Two live copper bars of opposite polarity cross in a meter socket, and something must keep them apart for good, even if a bar or a loose wire strand moves.

Take the upper bar's left stud as origin, with depths from the back wall. Both bars are 38 mm wide, 5 thick and on the same centre line. The upper bar's mid-plane runs at 49.5 mm to 33.5 right, climbs to 70.5 at 51.5 right, stays level to 92.5, and falls to 37.5 at 118.5. The head under its left stud ends 44 mm forward. The lower bar stays behind it and ends on a stud 67 mm right, whose tip is 61 forward.

An insulating pocket closes the left side 19 mm from the origin. The upper bar's far end sits on an M10 stud 169 mm right, tip 61 forward; its nut is fitted after our part. Flame-retardant; 15,000 a year.

The space between the bars is a thin, bent gap, so I fill it with 0.8 mm flame-retardant polypropylene sheet. It is cut flat with a rule die and curved to the arch. No mould is needed.

The sheet starts at the pocket, lies against the stud head, then rises over the tip of the lower bar's stud. It is 59 mm wide, 10.5 mm past each edge of the bars, so a path over the surface from one bar to the other is about 21 mm.

The upper bar has to come down through the sheet. A window 21 mm long and 40 mm wide lets it pass with 1 mm at each edge.

The right end holds the sheet in place. It narrows to a tip with a 9.4 mm hole, whose edge catches in the 10 mm stud's thread. Polypropylene bends without cracking, so the tip is folded aside while the washer and nut go on, then pressed onto the stud.

CAD program (CadQuery, mm):

```python
"""Separator. Lies between the buses; the crossover bus dives through its window, and its tip hooks over the right stud.

The crossover bus is the upper bar. x = 0 lies 54.5 mm right of its left stud, the brief's origin; y = 0 is the bars' centre line, and z is the depth from the back wall.
"""

import cadquery as cq

METER_X = 63.5
BLOCK_H = 31
TERMINAL_STUD = (51, 85.5)
BUS_W = 38
LINE_STUDS = [(-138.5, 22), (-54.5, 47)]  # x, and the height of the bus's back
POLE_X = (METER_X - TERMINAL_STUD[0], METER_X + TERMINAL_STUD[0])
STUD_D = 10
STUD_L = 30
STUD_HEAD = (19, 3)
BARRIER_X = -82
BUS_POCKET = 8.5
FILM_T = 0.8


def strip(points, thickness, radius):
    """Section of bent sheet along a centre line, with this inside radius."""
    line = [cq.Vector(*p) for p in points]
    normals = [cq.Vector(a.y - b.y, b.x - a.x).normalized() for a, b in zip(line, line[1:])]
    mitres = [(a + b) * (thickness / 2 / (1 + a.dot(b))) for a, b in zip(normals[:1] + normals, normals + normals[-1:])]
    left, right = ([(p + m * side).toTuple() for p, m in zip(line, mitres)] for side in (1, -1))
    section = cq.Sketch().polygon([*right, *reversed(left), right[0]])
    for i in range(1, len(line) - 1):
        inner, outer = (left, right) if normals[i - 1].cross(normals[i]).z > 0 else (right, left)
        section = section.reset().vertices(cq.selectors.NearestToPointSelector(inner[i])).fillet(radius)
        section = section.reset().vertices(cq.selectors.NearestToPointSelector(outer[i])).fillet(radius + thickness)
    return section.reset()


low, crest, tip = LINE_STUDS[1][1] - STUD_HEAD[1] - FILM_T / 2, BLOCK_H + STUD_L + FILM_T / 2, 58
x0, x1, y = BARRIER_X + BUS_POCKET, POLE_X[1], 29.5

sheet = (
    cq.Workplane("XZ")
    .placeSketch(strip([(x0, low), (-20, low), (-1, crest), (34, crest), (50, tip), (x1 + 10, tip)], FILM_T, 10))
    .extrude(y, both=True)
)

window = cq.Workplane("XY").center((38 + 59) / 2, 0).rect(59 - 38, BUS_W + 2).extrude(80).edges("|Z").fillet(2)
opening = cq.Workplane("XY").polyline([(70, -22), (x1 - 6.5, 0), (70, 22)]).close().extrude(80).edges("|Z").fillet(2)
plan = (
    cq.Workplane("XY")
    .polyline([(x0, -y), (82, -y), (x1 + 15, 0), (82, y), (x0, y)])
    .close()
    .extrude(80)
    .edges("|Z and >X")
    .fillet(8)
    .cut(window)
    .cut(opening)
    .union(cq.Workplane("XY").center(x1, 0).circle(8.5).extrude(80))
    .cut(cq.Workplane("XY").center(x1, 0).circle(STUD_D / 2 - 0.3).extrude(80))  # bites into the stud's thread
)

result = sheet.intersect(plan)
```
